A replaceable propeller has to be fixed to the 1.5 mm steel shaft of a micro quadcopter's rotor, and this part is the link between them. Taking its underside as datum, the shaft reaches 7.3 mm up into it, with a knurl on the top 3 mm; a bush 4 mm across lies 0.3 mm below when the rotor lifts and carries the part at rest; the propeller's hub, 5.8 mm across and 13.2 mm high, starts at 0.9 mm, and its bore will be shaped to suit. One 1.2 x 5 mm tapping screw crosses at 9.3 mm and holds against 0.4 N of lift, while a stalled motor gives 11.9 mN m; 400,000 a year.

Pressing plastic on a 1.5 mm shaft would leave torque and lift to friction, so I mould PA6 round the finished shaft. The knurl then locks both ways.

A collar 4.6 mm across and 0.9 mm high rests on the bush and sets the propeller's height. Above it stands a 14 mm post, 3.4 mm across at its foot and tapering by 0.55° a side, so the propeller slides on and off easily. A flat makes it a D, which carries the torque and leaves the screw only the lift.

Beside the shaft the flat lies 1.5 mm from the axis, to keep about 0.7 mm of nylon over the steel. Above the shaft's end it deepens to about 1.1 mm for a better hold. The screw's 0.95 mm pilot crosses there, its axis 2 mm above the steel, with about 2.7 mm of nylon for its thread. The pilot lies in the direction of the mould's pull, so it needs no slide.

The part in CadQuery (millimetres):

```python
"""Hub spigot. Moulded over the shaft's upper knurl, which takes torque and lift."""

import math
import cadquery as cq

LEAD_IN = 0.3
GEAR_TOP = 22.5
GEAR_HUB_LENGTH = 5
GEAR_BORE = 1.3
DECK_BOTTOM = 23.1
TOWER_TOP = 42
BUSH_BORE = 1.5
BUSH_PROUD = 0.1
WIRE_D, SHAFT_PLAY, SHAFT_LENGTH, SHAFT_CHAMFER = 1.5, 0.03, 32, 0.2
SHAFT_D, PILOT_D = BUSH_BORE - SHAFT_PLAY, GEAR_BORE - SHAFT_PLAY
GEAR_KNURL_D = GEAR_BORE + 0.02  # a straight knurl 0.1 deep, drawn plain at its blank; its crests pass the bushes
GEAR_KNURL, SPIGOT_KNURL, KNURL_RUN_OUT = 2.3, 3, 0.2  # lengths
WASHER_THICK = 0.3
END_PLAY = 0.3  # set by a forked feeler under the spigot's collar, which ends the gear's press; damp and warmth take up to half of it
COLLAR_D, COLLAR_FLAT, COLLAR_HEIGHT = 4.6, 1.5, 0.9
SPIGOT_D, SPIGOT_FLAT, SPIGOT_TOP, SPIGOT_TAPER = 3.4, 1.2, 57.1, 0.55
FLAT_RAMP = (49.8, 50.4)  # the flat deepens above the shaft's end
BEARING_SPAN = TOWER_TOP - DECK_BOTTOM + 2 * BUSH_PROUD
SPIGOT_Z = GEAR_TOP + WASHER_THICK + BEARING_SPAN + END_PLAY
SHAFT_Z = GEAR_TOP - GEAR_HUB_LENGTH
HUB_Z = SPIGOT_Z + COLLAR_HEIGHT
SCREW_Z = 51.5
SCREW_PILOT = 0.95


def slope(length, angle):
    return length * math.tan(math.radians(angle))


def d_section(d, flat):
    """A circle with a flat on its -y side."""
    x = math.sqrt((d / 2) ** 2 - flat**2)
    return cq.Workplane("XY").moveTo(x, -flat).threePointArc((0, d / 2), (-x, -flat)).close()


def shaft_knurls():
    """The blank's diameter, and from where to where it is knurled: under the gear, and in the spigot."""
    return (
        (GEAR_KNURL_D, GEAR_HUB_LENGTH - GEAR_KNURL, GEAR_HUB_LENGTH - KNURL_RUN_OUT),
        (WIRE_D, SHAFT_LENGTH - SPIGOT_KNURL, SHAFT_LENGTH),
    )


def shaft_profile(journal_d):
    """(r, z) from the chamfered pilot to the top."""
    (low_d, low_start, low_end), (high_d, high_start, high_end) = shaft_knurls()
    pilot, journal, low, high = PILOT_D / 2, journal_d / 2, low_d / 2, high_d / 2
    return [
        (0, 0), (pilot - SHAFT_CHAMFER, 0), (pilot, SHAFT_CHAMFER), (pilot, low_start - KNURL_RUN_OUT),
        (low, low_start), (low, low_end), (journal, GEAR_HUB_LENGTH),
        (journal, high_start - KNURL_RUN_OUT), (high, high_start), (high, high_end), (0, high_end),
    ]


def make_rotor_shaft():
    """Hard-drawn wire, plain and round through both bushes and well into the spigot, so that a crash bends it."""
    return cq.Workplane("XZ").polyline(shaft_profile(SHAFT_D)).close().revolve(360, (0, 0), (0, 1))


def spigot_insert():
    return make_rotor_shaft().translate((0, 0, SHAFT_Z - SPIGOT_Z))


def spigot_post(play, height):
    """The tapered post that the propeller sits on, from the collar up. Its flat is shallow beside the shaft and deep above it."""
    low, high = (z - HUB_Z + play for z in FLAT_RAMP)
    deep = [(slope(z, SPIGOT_TAPER) - SPIGOT_FLAT - play, z) for z in (high, height)]
    relief = (
        cq.Workplane("YZ")
        .polyline([(-COLLAR_FLAT - play, low), *deep, (-SPIGOT_D, height), (-SPIGOT_D, low)])
        .close()
        .extrude(SPIGOT_D, both=True)
    )
    return d_section(SPIGOT_D + 2 * play, COLLAR_FLAT + play).extrude(height, taper=SPIGOT_TAPER).cut(relief)


screw_hole = (
    cq.Workplane("XZ")
    .center(0, SCREW_Z - SPIGOT_Z)
    .circle(SCREW_PILOT / 2)
    .extrude(COLLAR_D, both=True)
)

spigot = (
    d_section(COLLAR_D, COLLAR_FLAT)
    .extrude(COLLAR_HEIGHT)  # the flat clears the propeller's gate scar
    .union(spigot_post(0, SPIGOT_TOP - HUB_Z).translate((0, 0, COLLAR_HEIGHT)))
    .faces(">Z")
    .edges()
    .chamfer(LEAD_IN / 2)
    .cut(spigot_insert())
    .cut(screw_hole)
)

result = spigot
```
